Please design the floor of a robot cart's frame; 200 a year. Everything in the cart stands on it, and it stands on four castors. Measure from the robot's vertical axis, x across and y to the rear, in mm.

- Skirt round the edge: inside 426 x 696, corners R43, centred at y = 205.
- Castor bosses from below, 28 across with 13.4 spigots: x ±195, y -105 and 460.
- Posts on top, 30 square: x ±164, y -69 and 479.
- Filter box mounts, M6 studs: x -60 and 110, y 217 and 473.
- Battery, M5: x 45 and 125, y -20.5 and 160.5.
- Equipment tray, M4: x -147, y 30 and 380.
- Earth bar, M4: x -115, y 390 and 470.

The cart weighs up to 115 kg, people lean on it with 500 N, and on a rough floor two feet may carry it all. Weight down here helps it stand.

The castors stand outside the posts, so the plate bends between them. With two feet carrying everything, each takes (1,130 + 500) / 2 = 815 N, up to 48 mm from its post: 39 N m. In a strip 60 mm wide and 10 mm thick that is 39 N/mm², which S235 bears easily.

Thinner plate would do for strength. But 10 mm also gives the M4, M5 and M6 threads their full length in the plate itself, so no nuts are needed underneath, and it puts 23 kg where it steadies the cart.

The outline is laser cut to fill the skirt: 426 x 696 with R43 corners. The threads are drilled and tapped through. The castor holes are 14 mm, 0.6 over the spigots, with a 0.5 mm chamfer on top. Mild steel welds readily to posts, bosses and skirt.

The part in OpenSCAD (millimetres):

```openscad
// Base plate.

$fn = 96;

LEAD_IN = 0.5;
CART_Y = 205;
PLINTH = [430, 700, 45];
SKIRT_THICK = 2;
BASE_THICK = 10;
CASTOR_X = 195;
CASTORS_Y = [460, -105];
BOSS_PILOT = 14;
// low, and across from the tray; ear: reach, thick
BATTERY_AT = [85, 70];
BATTERY = [120, 165, 108];
BATTERY_EAR = [16, 2];
TRAY_SCREWS = [[-147, 30], [-147, 380]];
FILTER_AT = [25, 345];
MOUNT = [85, 128, 40];
EARTH_BAR_AT = [-115, 430];
EARTH_BAR = [9, 90, 6.5];
QUARTERS = [[1, 1], [-1, 1], [-1, -1], [1, -1]];
eps = 0.01;

FILTER_MOUNTS = [for (q = QUARTERS) FILTER_AT + [q.x * MOUNT.x, q.y * MOUNT.y]];
CASTORS = [for (q = QUARTERS) [q.x * CASTOR_X, CASTORS_Y[q.y < 0 ? 1 : 0]]];
BATTERY_SCREWS = [for (q = QUARTERS) [q.x * (BATTERY.x / 2 - 20), q.y * (BATTERY.y + BATTERY_EAR[0]) / 2]];
EARTH_SCREWS = [for (side = [-1, 1]) EARTH_BAR_AT + [0, side * (EARTH_BAR.y / 2 - 5)]];

// Cuts through holes of diameter d at each point.
module drill(points, d) {
    for (p = points)
        translate([p.x, p.y, -eps])
            cylinder(h = BASE_THICK + 2 * eps, d = d);
}

// Widens the top of each hole by a 45 degree chamfer.
module lead_in(points, d) {
    for (p = points)
        translate([p.x, p.y, BASE_THICK - LEAD_IN])
            cylinder(h = LEAD_IN + eps, r1 = d / 2, r2 = d / 2 + LEAD_IN + eps);
}

// A rectangle with round corners (wide, long, corner).
module plan(wide, long, corner) {
    offset(r = corner, $fn = 192)
        square([wide - 2 * corner, long - 2 * corner], center = true);
}

// For the castors' bosses, and the threads.
module base_plate_holes() {
    drill(CASTORS, BOSS_PILOT);
    lead_in(CASTORS, BOSS_PILOT);
    drill(FILTER_MOUNTS, 6);
    drill(concat(TRAY_SCREWS, EARTH_SCREWS), 4);
    drill([for (p = BATTERY_SCREWS) BATTERY_AT + p], 5);
}

module base_plate() {
    difference() {
        translate([0, CART_Y, 0])
            linear_extrude(BASE_THICK)
                plan(PLINTH[0] - 2 * SKIRT_THICK, PLINTH[1] - 2 * SKIRT_THICK, PLINTH[2] - SKIRT_THICK);
        base_plate_holes();
    }
}

base_plate();
```
